- Carries an ultrasonic ranger on a servo horn and turns 90 degrees each way.
- Horn: flat arms lie on top of the bracket. A 6.9 mm boss on the turning axis passes down through it, and 2 mm tapping screws come up from below at 10 mm either side.
- Ranger: 47 × 21 mm board, held upright, facing forward. From its centre: two cans 16 mm across and 12 mm long at ±13 mm; holes for M1.6 at (±21.5, ±8.5).
- On the cans' side, four soldered pins at 2.54 mm pitch stand 8 mm above centre, and a 10.2 × 3.8 mm crystal 7.5 mm below.
- Everything that turns must stay within 45 mm of the axis. From 39 mm above the underside of the horn's arms, a fixed radio board overhangs this space and comes to 23 mm from the axis.
- The ranger weighs about 8 g.
- 2,000 a year, used indoors.

One flat surface for the horn and one upright for the ranger make this a single bend. I use 2 mm 5052-H32, because it folds at a 2 mm inside radius where 6061-T6 would be likely to crack.

The foot is 39 × 12 mm, with a 7.2 mm hole for the boss, 2.2 mm holes for the horn screws and two spare 4.2 mm holes. A 20.5 mm neck leads through the bend to a 50 × 25 mm face, 12 mm ahead of the axis. The face's corners swing at under 28 mm, and the cans' front edges at about 30 mm, well inside 45 mm. The face's top edge is 35 mm above the underside of the horn's arms, so it passes 4 mm below the radio board.

The board sits behind the face with its cans through 16.3 mm holes. Two slots clear the pins and the crystal, so the board lies flat. The narrowest land, between crystal slot and can hole, is about 1.6 mm, which a laser cuts cleanly.

The foot's four outer corners are rounded to 2 mm, because square ones would be sharp on a part that swings and is handled. The program picks them by the foot's half width, 19.5 mm; a limit at the neck's width, 20.5 mm, would miss them by 1 mm.

The model, in OpenSCAD:

```openscad
// Sensor bracket.

$fn = 96;

HOLE = 4.2;
SHEET = 2;
CORNER = 2;
M2 = 2;
BOSS_HOLE = 7.2;
HORN_SCREWS = 10;
FOOT_W = 39;
FOOT_D = 12;
FOOT_HOLES = 15.5;
NECK_W = 20.5;
BEND_R = 2;
M2_HOLE = 2.2;
FACE_Y = -12;
FACE_W = 50;
FACE_H = 25;
FACE_Z = 24.5;
FACE_R = 3;
SONAR_X = 13;
SONAR_HOLE = 16.3;
PIN_SLOT = [12, 4.4];
PIN_SLOT_Z = 8;
CRYSTAL_SLOT = [11.5, 5];
CRYSTAL_Z = -7.5;
RANGER_HOLES = [43, 17];
eps = 0.01;

module rounded_rectangle(size, r) {
    offset(r = r) offset(delta = -r) square(size, center = true);
}

module fillet_inner(r) {
    offset(r = -r) offset(delta = r) children();
}

module slot(size) {
    hull()
        for (s = [-1, 1])
            translate([s * (size[0] - size[1]) / 2, 0]) circle(d = size[1]);
}

// The part of the sensor bracket that lies under the horn, up to the bend.
module bracket_foot() {
    neck = -FACE_Y - SHEET - BEND_R;
    difference() {
        fillet_inner(CORNER / 2) {
            rounded_rectangle([FOOT_W, FOOT_D], CORNER);  // the four outer corners
            translate([-NECK_W / 2, -neck]) square([NECK_W, neck]);
        }
        circle(d = BOSS_HOLE);
        for (s = [-1, 1]) {
            translate([s * HORN_SCREWS, 0]) circle(d = M2_HOLE);
            translate([s * FOOT_HOLES, 0]) circle(d = HOLE);
        }
    }
}

// The quarter bend, with short flats that run into the foot and the face.
module bracket_bend() {
    r = BEND_R + SHEET;
    intersection() {
        difference() {
            circle(r);
            circle(BEND_R);
        }
        translate([-r, -r]) square(r);
    }
    translate([0, -r]) square([eps, SHEET]);
    translate([-r, 0]) square([SHEET, eps]);
}

// The upright part, from the bend; y is the height above the foot's underside.
module bracket_face() {
    difference() {
        fillet_inner(CORNER) {
            translate([0, FACE_Z]) rounded_rectangle([FACE_W, FACE_H], FACE_R);
            translate([-NECK_W / 2, SHEET + BEND_R])
                square([NECK_W, FACE_Z - SHEET - BEND_R]);
        }
        translate([0, FACE_Z]) {
            for (s = [-1, 1])
                translate([s * SONAR_X, 0]) circle(d = SONAR_HOLE);
            for (x = [-1, 1], y = [-1, 1])
                translate([x * RANGER_HOLES[0] / 2, y * RANGER_HOLES[1] / 2]) circle(d = M2);
            translate([0, PIN_SLOT_Z]) slot(PIN_SLOT);
            translate([0, CRYSTAL_Z]) slot(CRYSTAL_SLOT);
        }
    }
}

union() {
    linear_extrude(SHEET) bracket_foot();
    translate([0, FACE_Y + SHEET + BEND_R, SHEET + BEND_R])
        rotate([90, 0, 90])
            linear_extrude(NECK_W, center = true) bracket_bend();
    translate([0, FACE_Y + SHEET, 0])
        rotate([90, 0, 0])
            linear_extrude(SHEET) bracket_face();
}
```
